A pin is needed to hinge the standing lever of a corkscrew to its handle, for good, through washing and years of use. It passes through a stack 8.85 mm thick: a lever cheek, a handle wall, a spacer, the other wall and the other cheek, with holes of 2.6 mm in the cheeks and 2.7 mm in the rest. On each outer side it ends in a round pocket, 5 mm across at its floor and 1.2 mm deep, above which nothing may stand; the lever puts 345 N across the pin, half as much again once, and 200,000 are used a year.

Nothing may work loose, so this is a rivet, cold-headed from stainless 304 wire. 304 is ductile enough for the second head to be formed at assembly, and it doesn't rust.

The shank is 2.5 mm thick, which leaves 0.1 mm of play in the cheeks and 0.2 mm in the handle, where it turns. The load crosses it in two planes: 345 / (2 × 4.9 mm²) = 35 MPa, and 53 MPa in the single overload, so strength doesn't press for a thicker one.

Both heads are low domes, 4 mm across and 0.9 mm high. They overlap the cheek's hole by 0.7 mm all round, leave 0.5 mm to the pocket's wall, and end 0.3 mm below its rim. Set, the rivet is 10.65 mm long over its heads.

The part in OpenSCAD (millimetres):

```openscad
// Lever rivet. As set, with a head at each end.

$fn = 96;

SHEET = 1.2;  // of handle and lever
LEVER_RIVET = [2.5, 4, 0.9, 0];  // shank, head, height, sunk
TANG_T = 4;
SIDE_PLAY = 0.05;
GAP = TANG_T + SIDE_PLAY;
HANDLE_WIDTH = GAP + 2 * SHEET;
size = LEVER_RIVET;
grip = HANDLE_WIDTH + 2 * SHEET;

shank = size[0];
head = size[1];
height = size[2];
sunk = size[3];
top = grip / 2 + height;
dome = (pow(head / 2, 2) + pow(height, 2)) / (2 * height);  // radius of the head
dome_angle = asin(head / 2 / dome);  // from the axis to the rim
dome_steps = 24;

// Upper half of the outline, from the shank to the top of the head
half_outline = concat(
    [[shank / 2, grip / 2 - sunk], [head / 2, grip / 2]],
    [for (i = [dome_steps - 1 : -1 : 0])
        let (a = dome_angle * i / dome_steps)
        [dome * sin(a), top - dome + dome * cos(a)]]
);

module lever_rivet() {
    rotate_extrude()
        polygon(concat(
            half_outline,
            [for (i = [len(half_outline) - 1 : -1 : 0])
                [half_outline[i][0], -half_outline[i][1]]]
        ));
}

lever_rivet();
```
